To keep a clockwork toy from racing, a star wheel at the end of its gear train knocks a small rocking part to and fro. That rocking part is wanted here. There is no return spring; its own inertia has to slow the wheel. Levels are in mm from the body's middle plane.

- Pivot: a fixed brass pin 2.8 in diameter, with a shoulder at -1.15 and a plate at +7.0. Total end float is 0.3.
- Star wheel: acetal, eight pointed teeth, tips at a radius of 4.46 and roots at about 3, from -0.6 to +0.8. Its centre is 7.1 from the pivot.
- Swing: up to 9° each way, up to about 360 times a second.
- The star pushes with up to 1.4 N.
- Opposite the star, a 2.8 spindle stands 11.3 from the pivot, within 4° of the line through both centres.
- 30,000 a year.

The star has to push this part one way and then the other, so it is an anchor with two nibs. They stand 2.5 teeth apart round the star: when one is on a tooth, the other faces a gap. Each nib is rounded to 0.4 mm and reaches in to a radius of 4.05 mm, about 0.4 mm past the star's tips at mid swing. The curved arm that joins them is 1 mm clear of the tips at mid swing.

Inertia comes from a tail on the far side, 3.4 mm wide and 8.7 mm long from the pivot. Mass out there counts most, and the tail still clears the spindle by 1.2 mm.

The blade is 2.2 mm thick, wider than the star on both sides. The hub carries on up to +6.85, because a bore 7.85 mm long with 0.2 mm of play lets the part tilt only about 1.5°.

It is moulded in PA6, which takes endless light knocks and rubs well against an acetal star and a brass pin.

The model, in FreeCAD:

```python
"""Pallet. Rocks on the fixed brass pin, SPACER_D across; its inertia holds the train's speed down."""

from math import cos, radians, sin, tan

import FreeCAD as App
import Part
from FreeCAD import Vector


def polar(length, angle, start=Vector(0, 0, 0)):
    """The point that lies length away from start, at that angle."""
    return start + Vector(length * cos(radians(angle)), length * sin(radians(angle)), 0)


SHEET = 0.5
HALF_WIDTH = 7.5
INSIDE = HALF_WIDTH - SHEET
END_PLAY = 0.3
HUB_END = INSIDE - END_PLAY / 2
PALLET_CENTRES = 7.1
PALLET_LAYER = (-1.0, 1.2)
LEAD_IN = 0.2
HUB_DRAFT = 0.7
STAR_TEETH = 8
NIB_SPAN = 2.5  # teeth between the pallet's two nibs
NIB_R = 0.4
NIB_CIRCLE_R = 4.45  # the nibs' centres from the star wheel's, at mid swing
PALLET_HUB_D = 4.3
SPACER_D = 2.8
PALLET_PLAY = 0.2
PALLET_ARM = (5.5, 6.7)
PALLET_TAIL, PALLET_TAIL_WIDTH = 7, 3.4  # its inertia sets the pace


def slot(start, end, width):
    """A face with round ends about start and end."""
    along = (end - start).normalize() * (width / 2)
    side = Vector(-along.y, along.x, 0)
    return Part.Face(Part.Wire([
        Part.LineSegment(start - side, end - side).toShape(),
        Part.Arc(end - side, end + along, end + side).toShape(),
        Part.LineSegment(end + side, start + side).toShape(),
        Part.Arc(start + side, start - along, start - side).toShape(),
    ]))


def arc_slot(centre, radii, half):
    """A face between two radii, from -half to half degrees about centre, with round ends."""
    inner, outer = radii
    middle, end_r = (inner + outer) / 2, (outer - inner) / 2
    low_tip = polar(end_r, -half - 90, polar(middle, -half, centre))
    high_tip = polar(end_r, half + 90, polar(middle, half, centre))
    inner_low, inner_mid, inner_high = [polar(inner, a, centre) for a in (-half, 0, half)]
    outer_low, outer_mid, outer_high = [polar(outer, a, centre) for a in (-half, 0, half)]
    return Part.Face(Part.Wire([
        Part.Arc(outer_low, outer_mid, outer_high).toShape(),
        Part.Arc(outer_high, high_tip, inner_high).toShape(),
        Part.Arc(inner_high, inner_mid, inner_low).toShape(),
        Part.Arc(inner_low, low_tip, outer_low).toShape(),
    ]))


def slab(face, start, end):
    """The face drawn out from one level across the body to another."""
    return face.translated(Vector(0, 0, start)).extrude(Vector(0, 0, end - start))


def turned(profile):
    """A solid about Z through the corners (radius, z)."""
    points = [Vector(r, 0, z) for r, z in profile]
    face = Part.Face(Part.makePolygon(points + points[:1]))
    return face.revolve(Vector(0, 0, 0), Vector(0, 0, 1), 360)


def moulded_hub(outer_d, bore, layer, span):
    """A hub that tapers away from the blade, with a lead-in at both ends of the bore."""
    r, b, (start, end) = outer_d / 2, bore / 2, span
    slope = tan(radians(HUB_DRAFT))
    outside = [(r - slope * (layer[0] - start), start), (r, layer[0]), (r, layer[1]), (r - slope * (end - layer[1]), end)]
    return turned([(b, start + LEAD_IN), (b + LEAD_IN, start), *dict.fromkeys(outside), (b + LEAD_IN, end), (b, end - LEAD_IN)])


def pallet_outline():
    """The faces of an anchor about its pivot, with a tail; the star wheel's centre lies on -X."""
    star, half = Vector(-PALLET_CENTRES, 0, 0), NIB_SPAN * 180 / STAR_TEETH
    faces = [arc_slot(star, PALLET_ARM, half)]
    for way in (-1, 1):
        nib, root = polar(NIB_CIRCLE_R, way * half, star), polar(sum(PALLET_ARM) / 2, way * half, star)
        faces.append(slot(nib, root, 2 * NIB_R))
    faces.append(slot(Vector(0, 0, 0), Vector(PALLET_TAIL, 0, 0), PALLET_TAIL_WIDTH))
    return faces


slabs = [slab(face, *PALLET_LAYER) for face in pallet_outline()]
pallet = slabs[0].multiFuse(slabs[1:]).removeSplitter()
pallet = pallet.cut(Part.makeCylinder(PALLET_HUB_D / 2 - LEAD_IN, 2 * INSIDE, Vector(0, 0, -INSIDE)))
hub = moulded_hub(PALLET_HUB_D, SPACER_D + PALLET_PLAY, PALLET_LAYER, (PALLET_LAYER[0], HUB_END))
pallet = hub.multiFuse(pallet.Solids).removeSplitter()

result = pallet
Part.show(result)
```
